Two ribs per wing, 120 a year, close the ends of the centre section where the outer panels plug on. Each keeps the section true at the joint and holds a small connector.

Coordinates are y aft of the leading edge and z above the chord line. The wing is a NACA four-digit section, 300 chord, 13% thick, 4% camber at 40%, with 0.9 mm skins outside your rib. Each face is also moved out in proportion to y, by 0.975 mm at the trailing edge, to make room for the skins there. A nose strip fills the first 10 mm. The main spar is 30 mm in diameter at (100, 10.5), the rear spar 14 mm at (188, 9.5). Both are bonded through the rib.

The connector's body is 16 x 10, centred at (148, 10), with a 22 x 14 flange that bears on the outboard face. The panel's 3 mm hinge rod ends just outboard of the rib at (225, 7.2), and the rib has to stop it sliding out.

Loads are small: about 1 kPa on a narrow strip of skin, and the push of the connector. Damp air, -15 to 45 °C.

A flat profile with light loads suits 3 mm birch plywood, laser-cut and varnished against damp. It bonds well to tubes and skins, and the same piece serves both ends of the wing.

The outline sits 1.05 mm inside the wing's surface, for the skin and 0.15 mm of glue. It starts just behind the nose strip and ends at y = 275, where only about 7 mm of height is left.

The spar holes are 30.3 and 14.3 mm, again with 0.15 mm of glue all round. Under the main spar only about 2.4 mm of wood remains, and above it 4.7 mm. That is enough to hold the shape, since the spar carries the bending.

A window of 16.3 x 10.3 mm takes the connector's body, and the wood round it backs the flange. It leaves 24.7 mm to each spar hole.

A 40 x 16.5 mm slot lightens the front. The area round (225, 7.2) stays solid, so that it blocks the hinge rod.

The model, in CadQuery:

```python
"""End rib."""

import math
import cadquery as cq

BOND = 0.15  # glue line
SKIN = 0.9
WING_FOIL = (0.13, 0.04, SKIN + BOND / 2)  # thickness, camber, edge
ROOT_CHORD = 300
MAIN_SPAR, REAR_SPAR = (100, 10.5), (188, 9.5)  # behind the leading edge and over the chord
CENTRE_SPAR, CENTRE_REAR_SPAR = (30, 2.3), (14, 1.8)  # diameter and wall
RIB = 3
NOSE_LAP = 10
CABLE_WAY = (148, 11, 52, 20)  # y of the window's centre, a z 1 mm over that centre, then a length and a height that this rib doesn't use
WING_CONNECTOR_SOCKET = (16, 10, 13)


def foil(chord, side, start, end, inset=0, shape=WING_FOIL):
    """Points on the upper (side 1) or lower (-1) face of a NACA four-digit section, between two shares of the chord."""
    thickness, camber, edge = shape

    def point(root):
        f = root * root
        half = 5 * thickness * chord * (0.2969 * root - 0.126 * f - 0.3516 * f ** 2 + 0.2843 * f ** 3 - 0.1036 * f ** 4) + edge * f
        return cq.Vector(f * chord, camber * chord * (1 - ((f - 0.4) / (0.4 if f < 0.4 else 0.6)) ** 2) + side * half)
    points = []
    for k in range(17):
        root = math.sqrt(start) + (math.sqrt(end) - math.sqrt(start)) * k / 16
        way = (point(root + 1e-5) - point(root)).normalized()
        points.append(point(root) + cq.Vector(way.y, -way.x) * (inset * side))
    return points


def make_end_rib(end=275):
    """A plywood rib that is threaded on the spars and bonded in a jig"""
    shares = (NOSE_LAP + BOND) / ROOT_CHORD, end / ROOT_CHORD
    upper, lower = (foil(ROOT_CHORD, side, *shares, SKIN + BOND) for side in (1, -1))
    steps = list(range(len(upper)))
    return (
        cq.Workplane("YZ", origin=(-RIB / 2, 0, 0))
        .spline(upper, parameters=steps)
        .lineTo(lower[-1].x, lower[-1].y)
        .spline(lower[-2::-1], parameters=steps, includeCurrent=True)
        .close()
        .extrude(RIB)
        .pushPoints([MAIN_SPAR])
        .circle(CENTRE_SPAR[0] / 2 + BOND)
        .cutThruAll()
        .pushPoints([REAR_SPAR])
        .circle(CENTRE_REAR_SPAR[0] / 2 + BOND)
        .cutThruAll()
        .pushPoints([(CABLE_WAY[0], CABLE_WAY[1] - 1)])
        .rect(*(size + 2 * BOND for size in WING_CONNECTOR_SOCKET[:2]))
        .cutThruAll()
        .pushPoints([(MAIN_SPAR[0] / 2 + 2, 8)])
        .slot2D(MAIN_SPAR[0] * 0.4, ROOT_CHORD * 0.055)
        .cutThruAll()
    )


result = make_end_rib()
```
